Both front corners of a mobile robot glow to show its state. The light hangs under a flat 2 mm plate, whose edge turns through 80 degrees at the corner with a radius of 75 mm. Its outer face lies 3 mm inside that edge. Beyond the curve the side edge runs straight, but the front edge only for 15 mm; then it bends inward with a radius of 1170 mm. Metal rims, 17 mm high, carry the line on, also 3 mm inside the edge; they begin 66.3 to 67 mm from each end of the curve, measured straight on. Inside goes an LED strip 12 mm high, 2 mm thick and nearly 200 mm long, whose lead leaves towards the robot's middle. Single LEDs must not show. Screws can come only from above, through the plate. A lidar's head ends 27 mm below the plate and needs a clear view. 800 lights are used a year.

A curved, diffusing trough with screw bosses is a moulding, and 800 a year can carry one small mould. Both legs are 66 mm long. The side leg is straight, but the front leg bends inward with a radius of 1167 mm after its first 15 mm; that puts it 3 mm inside the bowed edge and level with the rim. With a straight front leg the same piece would fit left and right, but its end would stand (66 - 15)² / (2 x 1167) = 1.1 mm proud of the front rim, and only 1.9 mm inside the plate's edge. So left and right are mirror images, and the one mould needs a cavity for each. The boss near the front leg's end, 9.5 mm behind the outer face, follows the bend: it stands (58 - 15)² / (2 x 1167) = 0.8 mm further in than on a straight leg, and 9.5 x (58 - 15) / 1167 = 0.35 mm nearer the curve. The plate's designer is asked to move its screw hole by the same, on both sides of the robot. Opal polycarbonate spreads the light and stands knocks.

The section is 14 mm wide and 17 mm high, level with the rims and 10 mm above the lidar's head. It is open at the top, where the plate closes it. The walls are 2 mm, and every side leans 1 degree so that the piece leaves the mould.

The strip stands near the inner wall, 7 mm behind the outer one. That distance blurs the single LEDs only if they stand no more than 7 mm apart, so the strip must have at least 144 to the metre; the usual 60 would show as dots. Near each end a boss with a tapered 2.2 to 2.4 mm hole takes a 2.9 mm tapping screw from above. Two 4 mm notches in the inner wall let the lead out at either end.

The model, in build123d, is the robot's left light; the right one is its mirror image:

```python
"""Front light, the robot's left one; the right one is its mirror image.

The origin is the centre of the corner's curve, at the plate's underside; x points out through the middle of the curve.
"""

import math
from build123d import *

SIDES = (1, -1)  # the two ends of the light: at the robot's side, and at its front
HANGING = (Align.CENTER, Align.CENTER, Align.MAX)
CORNER_R = 75
BOW_ANGLE = 10
BOW_R, BOW_START = 1170, 15  # the bend of the plate's front edge, and how far from the corner's curve it begins
RIM_Z = 260
TOP_Z = 277
RIM_IN = 3
RIM_H = TOP_Z - RIM_Z
LENS_W, LENS_WALL, LENS_DRAFT, LENS_BOSS_IN, LENS_NOTCH_IN = 14, 2, 1, 8, 18
LENS = {"front": (90 - BOW_ANGLE, 66)}  # turn, length of each leg


def sin(degrees):
    return math.sin(math.radians(degrees))


def cos(degrees):
    return math.cos(math.radians(degrees))


def tan(degrees):
    return math.tan(math.radians(degrees))


def path(points, closed=False):
    """Edges through points (u, v) or (u, v, corner radius)."""
    spots, ends, edges = [Vector(p[0], p[1]) for p in points], [], []
    for k, (p, here) in enumerate(zip(points, spots)):
        if len(p) < 3 or not p[2]:
            ends.append((here, here))
            continue
        back, on = (spots[k - 1] - here).normalized(), (spots[(k + 1) % len(spots)] - here).normalized()
        half = back.get_angle(on) / 2
        ends.append((here + back * (p[2] / tan(half)), here + on * (p[2] / tan(half))))
        edges.append(Edge.make_three_point_arc(ends[-1][0], here + (back + on).normalized() * (p[2] / sin(half) - p[2]), ends[-1][1]))
    pairs = zip(ends, ends[1:] + ends[:1] * closed)
    return edges + [Edge.make_line(a[1], b[0]) for a, b in pairs if (a[1] - b[0]).length > 1e-6]


def face_of(edges):
    face = Face(Wire.combine(edges)[0])
    return face if face.normal_at().Z > 0 else -face


def shifted(points, by, closed=False):
    """The run of corners that lies `by` to the left of the given one."""
    spots, out = [Vector(p[0], p[1]) for p in points], []
    for k, (p, here) in enumerate(zip(points, spots)):
        before = (here - spots[k - 1]).normalized() if k or closed else None
        after = (spots[(k + 1) % len(spots)] - here).normalized() if k < len(spots) - 1 or closed else before
        before = before or after
        moved = here + Vector(-before.Y - after.Y, before.X + after.X) * (by / (1 + before.dot(after)))
        out.append((moved.X, moved.Y, p[2] - math.copysign(1, before.cross(after).Z) * by) if len(p) > 2 else (moved.X, moved.Y))
    return out


def strip(points, t):
    """A band of width t: one edge follows points, and the band lies to their left."""
    inner = shifted(points, t)
    return face_of(path(points) + path(inner) + [Edge.make_line(points[k][:2], inner[k][:2]) for k in (0, -1)])


LENS_R = CORNER_R - RIM_IN


def leg_point(end, leg_sign, along, inset):
    """A point straight on from an end of the corner's curve, in the light's own plan."""
    r, a = LENS_R - inset, LENS[end][0] / 2
    return (r * cos(a) - along * sin(a), leg_sign * (r * sin(a) + along * cos(a)))


def bow_turn(end, from_end):
    """The angle through which the front leg has bent inward, so far from its end."""
    return math.degrees((LENS[end][1] - from_end - BOW_START) / (BOW_R - RIM_IN))


def lens_point(end, leg_sign, from_end, inset):
    """A point on a leg of the light; the front leg (-1) bends inward with the plate's edge."""
    if leg_sign > 0:
        return leg_point(end, leg_sign, LENS[end][1] - from_end, inset)
    bow_r, bend = BOW_R - RIM_IN - inset, bow_turn(end, from_end)
    return leg_point(end, leg_sign, BOW_START + bow_r * sin(bend), inset + bow_r * (1 - cos(bend)))


def lens_bosses(end):
    return [lens_point(end, s, LENS_BOSS_IN, LENS_W - 4.5) for s in SIDES]


def lens_band(end, inset, width, short):
    turn = LENS[end][0]
    r, bow_r = LENS_R - inset, BOW_R - RIM_IN - inset
    bow = (*leg_point(end, -1, BOW_START + bow_r * tan(bow_turn(end, short) / 2), inset), bow_r)  # the front leg's bend, as a rounded corner
    return strip([lens_point(end, -1, short, inset), bow, (r / cos(turn / 2), 0, r), lens_point(end, 1, short, inset)], width)


def lens_trough(end, wall):
    """The outside of a corner light (wall = 0), or the room in it."""
    deep = RIM_H - wall
    lean = deep * tan(LENS_DRAFT)
    return [lens_band(end, wall, LENS_W - 2 * wall, wall), Pos(0, 0, -deep) * lens_band(end, wall + lean, LENS_W - 2 * wall - 2 * lean, wall + lean)]


end = "front"

with BuildPart() as lens:
    loft(lens_trough(end, 0), ruled=True)
    with BuildPart(mode=Mode.SUBTRACT) as room:
        loft(lens_trough(end, LENS_WALL), ruled=True)
        fillet(room.edges().filter_by_position(Axis.Z, -RIM_H, -1), LENS_WALL / 3)
    with Locations(*lens_bosses(end)):
        Cone(3.4, 3.1, RIM_H - 1, align=HANGING)
        Cone(1.1, 1.2, 13, align=HANGING, mode=Mode.SUBTRACT)
    for s in SIDES:  # notches for the strip's lead
        with Locations(Location((*lens_point(end, s, LENS_NOTCH_IN, LENS_W - 1), 0), (0, 0, s * LENS[end][0] / 2))):
            Box(4, 4, 4, align=HANGING, mode=Mode.SUBTRACT)

result = lens.part
```
